A motor's encoder keeps counting on a backup capacitor while its cable is changed. The capacitor lives outside the crowded encoder housing, and this part houses it.

- Capacitor: 13 × 6.3 mm with corners rounded to 3 mm, 14 mm tall, two leads at the bottom.
- Mount: a flat metal pad with a 12 mm opening for the leads and four M3 threads on a 17 mm square. A 23 mm square gasket lies on it.
- M3 screws with 5.5 mm heads are driven from above.
- A connector with a 23 mm square flange stands beside it, 28 mm from centre to centre.
- The joint must be watertight to IP67, and the part must not carry a flame.
- Knocks from cables and tools are likely.
- Make 10,000 a year.

The leads need insulation and the brief forbids feeding a flame, so the cap is moulded in glass-filled PBT of grade V0. It needs no paint and no separate insulator.

A 23 mm square flange, 2 mm thick, covers the gasket and stays clear of the connector beside it. The hollow post above it has an oblong section, 19 × 10.8 mm at the foot and 16.5 × 8.8 mm at the top. That follows the capacitor's shape and leaves about 1.4 mm beside each screw head. A round post 19 mm across at the foot would foul the screw heads.

Walls are 1.2 to 1.3 mm throughout the post. At the top the inside is 6.4 mm wide, so the 6.3 mm capacitor fits closely there. The inside widens downward and cannot hold it, so the capacitor is glued in against the roof. The total height of 21 mm leaves nearly 6 mm below the capacitor for its leads. The taper lets the part leave the mould, and a 1.2 mm radius round the top sheds knocks.

The part in build123d (millimetres):

```python
"""Capacitor cap."""

from build123d import *

PORT_PITCH = 17
PORT_FLANGE = 23
PORT_FLANGE_T = 2
CAP_FOOT, CAP_HEAD, CAP_H, CAP_WALL = (19, 10.8), (16.5, 8.8), 21, 1.2
M3_CLEAR = 3.4

with BuildPart() as cap:
    with BuildSketch():
        RectangleRounded(PORT_FLANGE, PORT_FLANGE, 3)
        with GridLocations(PORT_PITCH, PORT_PITCH, 2, 2):
            Circle(M3_CLEAR / 2, mode=Mode.SUBTRACT)
    extrude(amount=PORT_FLANGE_T)
    for wall, start, end, mode in ((0, PORT_FLANGE_T, CAP_H, Mode.ADD), (CAP_WALL, 0, CAP_H - CAP_WALL, Mode.SUBTRACT)):
        for z, (length, width) in ((start, CAP_FOOT), (end, CAP_HEAD)):
            with BuildSketch(Plane.XY.offset(z)):
                SlotOverall(length - 2 * wall, width - 2 * wall, rotation=90)
        loft(mode=mode)
    fillet(cap.faces().sort_by(Axis.Z)[-1].edges(), 1.2)

result = cap.part
```
